Please design the fixed inner part of a spray drone's arm. Measure everything outward from the hub's centre, along the arm's axis. Two hub plates, with inner faces 44 mm apart, clamp it out to 175 mm. Four 8 mm posts join the plates through it, at 118 and 165 mm, 15 mm either side of the axis. Wiring needs the space inside 100 mm. At the outer end a hinge fork slips on: its bore is 40.1 mm, from 372 to 408 mm, with a 3 mm blind rivet in each side at 390 mm, level and square to the arm. On the spray arms a hose clip, 6 mm wide with a 40 mm bore, grips the stub at 358 mm.

The rotor pulls up with 135 N at 908 mm. A 9 mm wire bundle must run through the inside. The canopy leaves a gap 64 mm wide for the arm. It works outdoors among farm chemicals. We need 1,500 a year.

The bending moment grows toward the hub while the fork fixes a 40 mm round end, so the stub flares from 40 mm to a 60 mm wide root with flats 44 mm apart. At 1,500 a year a die pays, and A380 casts well in thin walls. Its copper lets it corrode easily, so the stub is powder coated, but masked under the hub plates and the fork and in the post holes, where a coat would spoil the fits. Before that, the turned and drilled casting gets a conversion coat all over, which is too thin to affect the fits and protects the masked faces and the inside, where powder hardly reaches.

The inside is one tapering core, 56 mm wide at the root and 33 mm at the tip, that draws out of the root and leaves room for the wires. The flared outside leans 1.5° from a parting line at mid-height. The last 60 mm is turned to 40 mm, because a cast surface with draft would not fit the bores of the fork and the hose clip.

Stress peaks where that round part starts, at 348 mm: 135 N x 0.560 m = 75.6 N m over about 2,660 mm³ gives 28 MPa, low for this alloy. The rivet holes are in the sides, where vertical bending is near zero. The post holes are 8.1 mm, leaving room for adhesive.

The model, in build123d:

```python
"""Arm stub. x runs outward from its root, which lies 108 mm from the hub's centre; z is up."""

import math
from build123d import *

RIVET_HOLE = 3.1
BOND = 0.1  # play of a glued post in its hole
HUB_GAP = 44
POST_D = 8
POST_AT = (118, 165)
POST_Y = 15
TUBE_D = 40
STUB_AT = 108
STUB_L = 300
STUB_CHAMFER = 0.5
STUB_ROWS = [(0, 60, 45, 4.5), (40, 60, 45, 4.5), (80, 59, 45, 4.3), (120, 54, 45, 3.7), (160, 48, 44.4, 2.9), (200, 43, 42.4, 2.3), (240, 41, 41, 2)]
STUB_ROOM = [(0, 56, 40.6, 4.5), (40, 54.5, 39.6, 4.5), (80, 52.5, 38.6, 4.3), (120, 48.5, 37.6, 3.7), (160, 43, 36.6, 2.9), (200, 38, 35.6, 2.3), (240, 35.6, 34.6, 2), (300, 33, 33, 2)]
FORK_AT = 372
FORK_RIVET = 18


def stub_section(x, width, height, fullness):
    """A rounded oblong across the stub; both halves lean in from the parting line."""
    lean = math.tan(math.radians(1.5)) * (fullness > 2)
    halves = []
    for side in (1, -1):
        spots = []
        for step in range(13):
            c, s = math.cos(step * math.pi / 12), math.sin(step * math.pi / 12)
            reach = (abs(c) ** fullness + abs(s) ** fullness) ** (-1 / fullness)
            z = reach * s * height / 2
            spots.append(Vector(x, reach * c * (width / 2 - lean * z), side * z))
        halves.append(Edge.make_spline(spots, [Vector(0, -lean, side), Vector(0, -lean, -side)]))
    return Face(Wire(halves))


def stub_skin(spigot=TUBE_D):
    with BuildPart() as skin:
        loft([stub_section(*row) for row in STUB_ROWS])
        with BuildSketch(Plane.YZ.offset(STUB_ROWS[-1][0])):
            Circle(spigot / 2)
        extrude(amount=STUB_L - STUB_ROWS[-1][0])
        Box(2 * STUB_L, 100, HUB_GAP, mode=Mode.INTERSECT)  # flats for the hub plates
    return skin.part


def stub_room():
    with BuildPart() as room:
        loft([stub_section(*row) for row in STUB_ROOM], ruled=True)
    return room.part


with BuildPart() as stub:
    add(stub_skin())
    chamfer(stub.edges().group_by(Axis.X)[-1], STUB_CHAMFER)
    add(stub_room(), mode=Mode.SUBTRACT)
    with Locations(*[(at - STUB_AT, y) for at in POST_AT for y in (POST_Y, -POST_Y)]):
        Hole((POST_D + BOND) / 2)
    with Locations(Pos(FORK_AT + FORK_RIVET - STUB_AT, 0, 0) * Rot(90, 0, 0)):
        Hole(RIVET_HOLE / 2)

result = stub.part
```
